On top of a gear hobbing machine's tailstock column, a cap carries the ball screw that moves the tailstock, and its motor. Datum: the screw's axis at the column's top face; x runs to the rear. Sizes in mm.

- Column top: x 1 to 231, y ±140, mostly hollow within y ±100; its side cheeks, 24 thick, reach forward to x -39.
- Screw support: pilot 57 across and 30 long, four M6 screws on a 70 circle.
- Motor lantern: 100 square, four M6 screws on a 116 circle. Both stand on one face at z 30.
- The screw must be set parallel to the column's rails.
- The tailstock's plate, x -59 to -39 and y ±88, rises to z -40. There a rubber buffer, 20 across and 40 long with an M8 stud, stops it.
- Screw force: 2.7 kN in steady running, 8.1 kN at peak, up or down.
- Make 60 a year.

The screw's axis lies 1 mm in front of the column's front wall, so the cap has to reach out over it. When the tailstock presses down, the screw lifts the cap's front edge.

I make it a plain plate of S235, 286 x 280 x 30 mm. The thickness puts the support's face at z 30 and backs the whole length of its pilot. Both faces are ground, so the screw stands square to the column's top. The front edge at x -55 gives the 100 mm lantern a full footing.

Four M10 screws sit over the solid side walls, at x 26 and 206 mm. Tipping about the rear edge, the front pair takes 8.1 x 231/205 = 9.1 kN, or 79 MPa each on 58 mm². Their 11 mm holes let the cap shift 0.5 mm each way while the screw is aligned.

Four M8 holes hold the plate down for milling and later jack it off the column. The buffer's M8 thread is in the underside at x -44, y 70 mm.

The part in build123d (millimetres):

```python
"""Tailstock cap.

The origin lies on the floor, on the axis of the machine's work table: the brief's datum is at x 114, y 0, z 2040 here.
The axes run the same way as the brief's; REAR is the machine's rear, along y, not the column's.
"""

import math
from functools import cache
from typing import NamedTuple
from build123d import *

RIGHT = (1, 0, 0)
REAR = (0, 1, 0)
DOWN = (0, 0, -1)
UP = (0, 0, 1)
BOTH = (-1, 1)
CUT = Mode.SUBTRACT


def at(point, way=UP, x=None):
    """A place whose z runs along way."""
    return Plane(point, x or (REAR if way[0] in BOTH else RIGHT), way).location


def span(half, middle=0):
    return middle - half, middle + half


def mid(pair):
    return (pair[0] + pair[1]) / 2


def ring(circle, count, start=0):
    return [(circle / 2 * math.cos(a), circle / 2 * math.sin(a)) for a in (math.radians(start + 360 * k / count) for k in range(count))]


def block(xs, ys, zs, mode=Mode.ADD, r=0, along=Axis.Z):
    """A box between two values on each axis, its edges along one axis rounded by r."""
    with BuildPart(mode=Mode.PRIVATE) as box:
        with Locations((mid(xs), mid(ys), mid(zs))):
            Box(*(abs(b - a) for a, b in (xs, ys, zs)))
        if r:
            fillet(box.edges().filter_by(along), r)
    add(box.part, mode=mode)


def bores(holes):
    """Several holes at once, each (place, diameter, length) along the z of its place."""
    add([Solid.make_cylinder(d / 2, length, Plane(place)) for place, d, length in holes], mode=CUT)


def turned(profile, place=Location(), mode=Mode.ADD):
    """An outline of (radius, z), revolved about the z of place."""
    with BuildSketch(Plane(place * Plane.XZ.location), mode=Mode.PRIVATE) as half:
        Polygon(*profile, align=None)
    revolve(half.sketch, Axis(place), mode=mode)


def steps(start, *lengths):
    """The outline of a stepped shaft or bore from z = start: (diameter, z of its end), ..."""
    ends = [start, *(z for d, z in lengths)]
    return [(0, start), *((d / 2, z) for (d, _), pair in zip(lengths, zip(ends, ends[1:])) for z in pair), (0, ends[-1])]


PITCH = {4: 0.7, 5: 0.8, 6: 1, 8: 1.25, 10: 1.5, 12: 1.75, 16: 2}
CLEARANCE = {4: 4.5, 5: 5.5, 6: 6.6, 8: 9, 10: 11, 12: 13.5, 16: 17.5}
COUNTERBORE = {4: 8, 5: 10, 6: 11, 8: 15, 10: 18, 12: 20, 16: 26}
CAP_HEAD = {4: (7, 3), 5: (8.5, 4), 6: (10, 5), 8: (13, 6), 10: (16, 8), 12: (18, 10), 16: (24, 14)}  # ISO 4762: diameter, key
BUTTON_HEAD = {4: (7.6, 2.5), 5: (9.5, 3), 6: (10.5, 4), 8: (14, 5)}  # ISO 7380


@cache
def make_screw(d, length, button):
    head, key = (BUTTON_HEAD if button else CAP_HEAD)[d]
    high = 0.55 * d if button else d
    crown = [(head / 2, 0.08 * d), (0.43 * head, 0.3 * d), (0.22 * head, high)] if button else [(head / 2, 0.9 * d), (head / 2 - 0.1 * d, d)]
    with BuildPart() as screw:
        turned([(0, -length), (0.4 * d, -length), (d / 2, 0.1 * d - length), (d / 2, 0), (head / 2, 0), *crown, (0, high)])
        with BuildSketch(Plane.XY.offset(high)):
            RegularPolygon(key / 2, 6, major_radius=False)
        extrude(amount=-0.55 * high, mode=CUT)
    return screw.part


class Screws(NamedTuple):
    d: int
    length: float
    grip: float  # from under the head to the tapped piece
    seats: list  # under the heads, z pointing out
    sink: float = 0  # depth of the counterbore
    button: bool = False
    frame: Location = Location()

    def name(self):
        return f"{'ISO7380' if self.button else 'ISO4762'} M{self.d}x{self.length}"

    def piece(self):
        return f"{'Button' if self.button else 'Cap'} screw M{self.d}x{self.length}"

    def tapped(self):
        """The depth of its holes in the tapped piece."""
        return self.length - self.grip + 3 * PITCH[self.d]

    def placed(self, place):
        return self._replace(seats=[place * seat for seat in self.seats])

    def copies(self):
        return [self.frame * seat * make_screw(self.d, self.length, self.button) for seat in self.seats]


def seats(way, xs, ys, zs):
    """Screw seats at every combination of the coordinates, each one number or several."""
    xs, ys, zs = (v if isinstance(v, (list, tuple)) else [v] for v in (xs, ys, zs))
    return [at((x, y, z), way) for x in xs for y in ys for z in zs]


def circle_seats(place, circle, count, z=0, start=45):
    return [place * Pos(x, y, z) for x, y in ring(circle, count, start)]


def clear(*patterns):
    bores([(seat * Pos(0, 0, -p.grip), CLEARANCE[p.d], p.grip) for p in patterns for seat in p.seats] + [(seat, COUNTERBORE[p.d], p.sink) for p in patterns if p.sink for seat in p.seats])


def tap(*patterns):
    bores([(seat * Pos(0, 0, -p.grip - p.tapped()), p.d, p.tapped()) for p in patterns for seat in p.seats])


class Drilling(NamedTuple):
    start: tuple
    way: tuple  # into the piece
    d: float
    depth: float
    mouth: tuple = ()  # its thread

    def place(self):
        return at(self.start, tuple(-v for v in self.way))


def drill(drillings):
    bores([(at(hole.start, hole.way), hole.d, hole.depth) for hole in drillings])
    if any(hole.mouth for hole in drillings):
        bores([(at(hole.start, hole.way), *hole.mouth[::2]) for hole in drillings if hole.mouth])


class Motor(NamedTuple):
    square: float
    circle: float
    screw: int
    spigot: float
    spigot_high: float
    flange: float
    shaft: float
    shaft_long: float
    long: float
    key: float
    centre: float  # thread in the shaft's end


class Support(NamedTuple):  # flanged screw support, and the lock nut, shaft end and coupling that go with it
    bore: float
    square: float
    across: float
    circle: float
    screw: int
    pilot: float
    seat: float
    flange: float
    nut: float
    nut_long: float
    end: float
    end_long: float
    coupling: float
    coupling_long: float
    hub: float


SERVO_80, SERVO_130, SERVO_180 = Motor(80, 90, 6, 70, 3, 8, 19, 35, 150, 6, 6), Motor(130, 145, 8, 110, 6, 12, 24, 65, 236, 8, 6), Motor(180, 200, 12, 114.3, 3.2, 18, 35, 79, 255, 10, 12)
FK20, FK30 = Support(20, 68, 85, 70, 6, 57, 30, 22, 32, 10, 17, 25, 49, 59, 22), Support(30, 93, 117, 95, 10, 75, 32, 30, 45, 12, 25, 38, 66, 83, 31)
STOP_BUFFER = (20, 40, 8)
OVERTRAVEL = 5
COLLAR = 2  # a support's inner rings stand out of its housing
LANTERN = {SERVO_80: (100, 116, 6), SERVO_130: (150, 176, 8), SERVO_180: (200, 240, 8)}  # square, bolt circle, screw
LANTERN_FOOT = 20


def shaft_end(support):
    """Above the support's seat: the end of the journal, and of the shaft."""
    journal = support.flange + COLLAR + support.nut_long + 2
    return journal, journal + support.end_long


def motor_face(support, motor):
    return shaft_end(support)[1] + support.coupling_long - 2 * support.hub + motor.shaft_long


class Drive(NamedTuple):
    """Support, coupling, lantern and servo in line; place is the face that they stand on, z toward the motor."""
    place: Location
    support: Support
    motor: Motor
    frame: Location = Location()

    def seat(self):
        return self.frame * self.place

    def shoulder(self):
        return self.seat() * Pos(0, 0, -self.support.seat - COLLAR) * Rot(180, 0, 0)

    def lock_nut(self):
        return self.seat() * Pos(0, 0, self.support.flange + COLLAR)

    def coupling(self):
        return self.seat() * Pos(0, 0, shaft_end(self.support)[1] - self.support.hub)

    def flange(self):
        return self.seat() * Pos(0, 0, motor_face(self.support, self.motor)) * Rot(180, 0, 0)

    def case(self):
        """The motor with its plugs turned a quarter round."""
        return self.flange() * Rot(0, 0, 90)

    def support_screws(self):
        s = self.support
        return Screws(s.screw, 50 if s is FK30 else 30, s.flange, circle_seats(self.place, s.circle, 4, s.flange), frame=self.frame)

    def lantern_screws(self):
        _, circle, d = LANTERN[self.motor]
        return Screws(d, 35 if d == 8 else 30, LANTERN_FOOT, circle_seats(self.place, circle, 4, LANTERN_FOOT), frame=self.frame)

    def motor_screws(self):
        m = self.motor
        return Screws(m.screw, {6: 20, 8: 30, 12: 40}[m.screw], m.flange, circle_seats(self.place, m.circle, 4, motor_face(self.support, m) + m.flange), frame=self.frame)


def drive_seat(drive):
    """The pilot bore and tapped holes for a drive, in the piece that carries it."""
    turned(steps(-drive.support.seat - COLLAR, (drive.support.pilot, 0)), drive.place, CUT)
    tap(drive.support_screws(), drive.lantern_screws())


def buffer_seat(place, size):
    turned(steps(-2 * size[2], (size[2], 0)), place, CUT)


TAIL_X = (115, 345)
TAIL_HALF = 140
TAIL_Z = (1345, 2040)
ARM_PLATE_Z = (1370, 1700)
Z1_SCREW_X = 114
Z1_DRIVE = Drive(at((Z1_SCREW_X, 0, TAIL_Z[1] + FK20.seat), UP, REAR), FK20, SERVO_80)
Z1_LUG_HIGH = 50
Z1_FLOOR = ARM_PLATE_Z[1] - Z1_LUG_HIGH - OVERTRAVEL - STOP_BUFFER[1]
Z1_BUFFERS = [at((Z1_SCREW_X + 27, 20, Z1_FLOOR)), at((70, 70, TAIL_Z[1]), DOWN)]
TAIL_CAP_SCREWS = Screws(10, 35, 19, seats(UP, (140, 320), span(TAIL_HALF - 22), TAIL_Z[1] + 19), 11)
TAIL_CAP_JACKS = [Drilling((x, y, TAIL_Z[1] + FK20.seat), DOWN, 6.8, FK20.seat, (8, PITCH[8], FK20.seat)) for x in (175, 285) for y in span(TAIL_HALF - 22)]

with BuildPart() as cap:
    block((Z1_SCREW_X - 55, TAIL_X[1]), span(TAIL_HALF), (TAIL_Z[1], TAIL_Z[1] + FK20.seat), r=10)
    drive_seat(Z1_DRIVE)
    buffer_seat(Z1_BUFFERS[1], STOP_BUFFER)
    drill(TAIL_CAP_JACKS)
    clear(TAIL_CAP_SCREWS)

result = cap.part
```
